- A plank ramp that leads hens up to their door on the side of a 1:87 farmhouse.
- Datum: the house corner at ground level, X along the wall, Y up.
- The hens' door is 3.8 mm wide, centred at X = 13.4, with its sill at Y = 9.8 mm.
- The wall is flat polystyrene, 2 mm thick, and the ramp is cemented to it. A hole 2 mm across goes through it at X = 11.9, Y = 4.5, to locate the ramp.
- The ramp starts no nearer than the corner and ends before X = 22, just short of a window's trim.
- It may stand out 10 mm from the wall, and rests on the layout board.
- A finger may press down on it with 10 N.
- Brown timber look without paint; 10,000 a year.

Hens need a level place at the door, so a 5 mm landing at Y = 9.7 comes first. The slope has to climb 8.5 mm before it. At 25 degrees that would take 18 mm and run past X = 22. At 38 degrees it takes 10.9 mm, and the ramp ends at X = 15.9.

The deck is 3.4 mm wide and 0.9 mm thick. A solid cheek, 2 mm thick, stands on the ground against the wall and carries it, so only 1.4 mm overhangs. With all 10 N on the landing's edge, the overhang, 0.83 mm thick after draft, sees 10 x 1.4 / (5 x 0.83² / 6) = 24 MPa. HIPS yields near 26: to be tested.

It is injection moulded in brown HIPS. Five V grooves mark six planks. A peg 1.76 mm across enters the wall by 1.5 mm, short of its back. The gate is on the underside.

CAD program (CadQuery, mm):

```python
"""Ramp. A plank deck on a cheek, whose back lies on the wall at Z = 0. The foot of the ramp is at X = 0."""

from math import cos, radians, sin, sqrt, tan
import cadquery as cq

wall = 2
land = 0.5  # the peg's end stays this far short of the wall's back
play = 0.12
draft = 1
ramp_width, ramp_angle, cheek, toe = 3.4, 38, 2, 0.3
plank, plank_gap, deck = 2.3, 0.4, 0.9
ramp_planks, landing = 6, 5
ramp_run = ramp_planks * plank * cos(radians(ramp_angle))
ramp_top = toe + deck + ramp_planks * plank * sin(radians(ramp_angle))
peg, peg_at = 2, (ramp_run + 1, 4.5)

end, heel = ramp_run + landing, deck * tan(radians(ramp_angle / 2))
tread = [(end, ramp_top), (ramp_run, ramp_top), (0, toe + deck)]

part = cq.Workplane("XY").polyline([(0, 0), (end, 0), *tread]).close().extrude(cheek, taper=draft)
planks = (
    cq.Workplane("XY")
    .polyline([(0, toe), (heel, toe), (ramp_run + heel, ramp_top - deck), (end, ramp_top - deck), *tread])
    .close()
    .extrude(ramp_width, taper=draft)
)
gaps = (
    cq.Workplane("XY", origin=(0, toe + deck, 0))
    .transformed(rotate=(0, 0, ramp_angle))
    .pushPoints([(k * plank, 0) for k in range(1, ramp_planks)])
    .polygon(4, plank_gap * sqrt(2))
    .extrude(ramp_width)
)
# locating peg
locating_peg = cq.Workplane("XY").moveTo(*peg_at).circle(peg / 2 - play).extrude(land - wall, taper=draft)

result = part.union(planks).cut(gaps).union(locating_peg)
```
